- Function: a finger-turned ring that locks a micrometer's spindle by driving a roller up a ramp on a split clamp inside it.
- Datum: spindle axis and the frame slot's front wall.
- Slot: 3.4 mm wide, open at top and sides, floor 8.0 mm below the axis, in a boss 12.5 mm wide.
- Clamp: 10.47 mm across, 3.2 mm wide.
- Roller: 2 mm across, 3 mm long, centred 5.05 mm from the axis.
- A fixed lug below the axis stands 1.2 mm into the slot from its front wall. It is 2.35 mm wide and reaches 4.65 mm from the axis. The ring is lowered past it with clamp and roller inside.
- Unlocked, the roller lies 70° anticlockwise from the lug, seen from the thimble. Locking turns it 28° further and presses it outward.
- Oily fingers; frequent use.
- 4,000 per year.

Fingers reach only what stands out of the boss. At 15.5 mm across, the ring shows 1.5 mm at each side and clears the slot's floor by 0.25 mm. A diamond knurl gives grip on that narrow rim.

The ring is 3.3 mm wide, for 0.1 mm of play in the slot. Its 10.5 mm bore turns on the clamp with 0.03 mm of play.

The roller sits in a part-round groove, bored at 2.03 mm, which carries it round and backs it when the ramp presses outward. About 1.4 mm of steel remains behind it under the knurl. Since that spot is loaded at every locking, the ring is alloy steel 42CrMo4, turned, knurled and satin chromed.

A notch 2.6 mm wide and 1.4 mm deep in the front face lets the ring down past the lug. It lies 70° from the groove, so the roller arrives at the unlocked end of the ramp.

The model, in CadQuery:

```python
"""Lock ring. Z runs along the spindle toward the thimble, from the ring's own front face; Y points down."""

from math import cos, pi, radians, sin, tan
import cadquery as cq

PLAY = 0.03
KNURL_PITCH, KNURL_ANGLE, KNURL_DEPTH = 1, 30, 0.25  # diamond knurl
RING_D, RING_W, RING_CHAMFER = 15.5, 3.3, 0.4
RING_BORE = 10.5
ROLLER_D = 2
ROLLER_R = 5.05
ROLLER_ANGLE = 160
ROLLER_SEAT_D = ROLLER_D + PLAY
ROLLER_SEAT_R = ROLLER_R - PLAY / 2
NOTCH_L = 1.4
RING_NOTCH_W = 2.6


def polar(r, angle):
    return r * cos(radians(angle)), r * sin(radians(angle))


def pyramid(foot, tip):
    sides = [(a, b, tip) for a, b in zip(foot, foot[1:] + foot[:1])]
    faces = [cq.Face.makeFromWires(cq.Wire.makePolygon(points, close=True)) for points in [foot, *sides]]
    return cq.Solid.makeSolid(cq.Shell.makeShell(faces))


def knurl(piece, d, start, end):
    """Sinks a band of the piece, and fills it with staggered rows of pyramids."""
    teeth, rows = round(pi * d / KNURL_PITCH), round(2 * (end - start) * tan(radians(KNURL_ANGLE)) / KNURL_PITCH)
    step = (end - start) / rows
    foot = [
        cq.Vector(d / 2 - KNURL_DEPTH - 0.02, 0.48 * KNURL_PITCH * u, 0.96 * step * v)
        for u, v in ((1, 0), (0, 1), (-1, 0), (0, -1))
    ]
    tooth = pyramid(foot, cq.Vector(d / 2, 0, 0))
    band = (
        cq.Workplane("XY", origin=(0, 0, start))
        .circle((d + 1) / 2)
        .circle(d / 2 - KNURL_DEPTH)
        .extrude(end - start)
    )
    pattern = [
        tooth.moved(cq.Location(cq.Vector(0, 0, start + row * step), cq.Vector(0, 0, 1), (180 * row + 360 * i) / teeth))
        for row in range(1, rows)
        for i in range(teeth)
    ]
    return piece.cut(band).union(cq.Workplane(obj=cq.Compound.makeCompound(pattern)))


def make_lock_ring():
    ring = cq.Workplane("XY").circle(RING_D / 2).extrude(RING_W).edges("%CIRCLE").chamfer(RING_CHAMFER)
    ring = knurl(ring, RING_D, RING_CHAMFER / 2, RING_W - RING_CHAMFER / 2)
    ring = (
        ring.faces(">Z")
        .workplane(origin=(0, 0, 0))
        .hole(RING_BORE)
        .pushPoints([polar(ROLLER_SEAT_R, ROLLER_ANGLE)])
        .hole(ROLLER_SEAT_D)
    )
    # lets the ring down past the fixed lug in the slot
    notch = cq.Workplane("XY").box(RING_NOTCH_W, RING_D, NOTCH_L, centered=(True, False, False))
    return ring.cut(notch)


result = make_lock_ring()
```
